- One of two like plates that hold a drone propeller's two folding blades between them.
- Datum: the rotor's axis; x toward one blade.
- Blade bolts: M5, at x = ±42. A bush 10 mm across and 11 mm long stands between the plates at each, and the nut clamps the plates on it.
- Centring: an 8 mm pilot on the shaft.
- Four M3 screws at (±11, ±7) clamp the stack on the motor.
- At 4,400 rpm each blade pulls outward with 2.0 kN and lifts with 72 N, centred about 270 mm from the axis.
- Wet, dusty, with spray drift.
- Two plates a propeller, four propellers a craft: 24,000 a year.

At 24,000 a year a flat plate with round holes and slots belongs in a follow die. It is pierced and blanked from 3 mm 6061-T6, then tumbled, which takes off the burrs, and anodised.

The narrowest section is across the pilot hole: (24 - 8.2) x 3 = 47 mm². Each plate takes half the pull, 1.0 kN. The lift adds a couple: 72 N x 0.27 m over the 14 mm between the plates' middles is 1.4 kN. Together that is about 50 MPa, modest for this alloy even under repeated load.

The plate tapers from 24 mm wide at the middle to 20 mm at its ends, 52 mm out, which leaves 7.4 mm of metal beyond each bolt hole. The corners are rounded to 7 mm. A 5 mm slot between hub and bolt takes out some mass, and leaves more section than the pilot hole does.

The part in build123d (millimetres):

```python
"""Hub plate."""

from build123d import *

CLEAR = {3: 3.4, 4: 4.5}
SHAFT_PILOT = (8, 2.5)
BLADE_PIVOT = 42
BLADE_BOLT = 5.2
HUB_PLATE_T = 3
HUB_PLAN, HUB_CORNER = ((16, 12), (52, 10)), 7
HUB_SCREWS = [(sx * 11, sy * 7) for sx in (1, -1) for sy in (1, -1)]
HUB_SLOT = (21, 31, 5)  # centres of its two round ends, width
CUT = Mode.SUBTRACT


def mirrored(half):
    """The whole of an outline that is symmetric about x = 0."""
    return [*half, *((-x, y) for x, y in reversed(half))]


def hub_outline():
    return mirrored([*HUB_PLAN, *((x, -y) for x, y in reversed(HUB_PLAN))])


start, end, width = HUB_SLOT
with BuildPart() as plate:
    with BuildSketch():
        Polygon(*hub_outline(), align=None)
        fillet(vertices(), HUB_CORNER)
        Circle(SHAFT_PILOT[0] / 2 + 0.1, mode=CUT)
        with Locations(*HUB_SCREWS):
            Circle(CLEAR[3] / 2, mode=CUT)
        with GridLocations(2 * BLADE_PIVOT, 0, 2, 1):
            Circle(BLADE_BOLT / 2, mode=CUT)
        with GridLocations(start + end, 0, 2, 1):
            SlotCenterToCenter(end - start, width, mode=CUT)
    extrude(amount=HUB_PLATE_T)

result = plate.part
```
